- Turns a pinion's rotation into the travel of one gripper jaw.
- Datum: underside, on the pinion's centre line, at the middle of the rack's length.
- Pinion: module 0.5, 16 teeth, 20 degrees, profile shift 0.1; its teeth start 0.2 mm above the datum. The pitch line is at y 4.05.
- Over the stroke the pinion's axis moves from x +9.4 to x -10.6.
- It sits in a steel jaw, in a pocket 32.08 mm long and 4.5 mm deep, with its back wall at y 6.05 and 1.6 mm corners. The pocket is open toward the pinion.
- Tooth force: 50 N rated, about 106 N at peak motor torque, in both directions.
- Greased, dry surroundings.
- Yearly need: 3,000.

Teeth can't be cut inside a closed pocket, because the cutter has to run out. As a separate bar the rack is easy: a milled 16MnCr5 blank, teeth cut straight through, case-hardened, and its back ground true to the pitch line.

It is 32 mm long, so 0.04 mm remains at each end for the bond, and the pocket's ends take the thrust. Nineteen gaps at 1.571 mm pitch put the outermost ones 14.1 mm from the middle. The pinion's axis never goes beyond 10.6 mm, so there are always teeth to spare.

At 2.5 mm thick the bar keeps 1.4 mm of steel behind the tooth roots. It is 4.5 mm high, of which 4.3 mm meets the pinion; at 50 N the root stress in the pinion's weaker teeth is about 50 / (4.3 x 0.5 x 0.3) = 78 MPa. The gaps are 0.04 mm wider than half a pitch, for running play. The rounded back corners match the pocket's.

CAD program (CadQuery, mm):

```python
"""Rack. Origin under the middle gap, on the gripper's centre line. It is bonded into a pocket of the jaw, whose ends take the thrust."""

from math import pi, radians, tan
import cadquery as cq

MODULE, TEETH, PRESSURE_ANGLE, SHIFT, BACKLASH = 0.5, 16, 20, 0.1, 0.04
PITCH_R, TOOTH_PITCH = MODULE * TEETH / 2, pi * MODULE
RACK_L = 32
RACK_W = 4.5
RACK_T = 2.5
RACK_R = 1.6
RACK_GAPS = 19
RACK_Y = PITCH_R + SHIFT * MODULE
RACK_TIP = RACK_Y - MODULE


def rack_gap():
    """One gap of the rack, about x = 0: both tips, then both root corners."""
    mouth, root = (TOOTH_PITCH / 4 + BACKLASH / 2 + k * MODULE * tan(radians(PRESSURE_ANGLE)) for k in (1, -1.25))
    return [(-mouth, RACK_TIP), (mouth, RACK_TIP), (root, RACK_Y + 1.25 * MODULE), (-root, RACK_Y + 1.25 * MODULE)]


gap = cq.Workplane("XY").polyline(rack_gap()).close().extrude(RACK_W).val()
gaps = cq.Workplane("XY").rarray(TOOTH_PITCH, 1, RACK_GAPS, 1).eachpoint(lambda loc: gap.moved(loc))

rack = (
    cq.Workplane("XY", origin=(0, RACK_TIP, 0))
    .box(RACK_L, RACK_T, RACK_W, centered=(True, False, False))
    .edges("|Z and >Y")
    .fillet(RACK_R)
    .cut(gaps)
)

result = rack
```
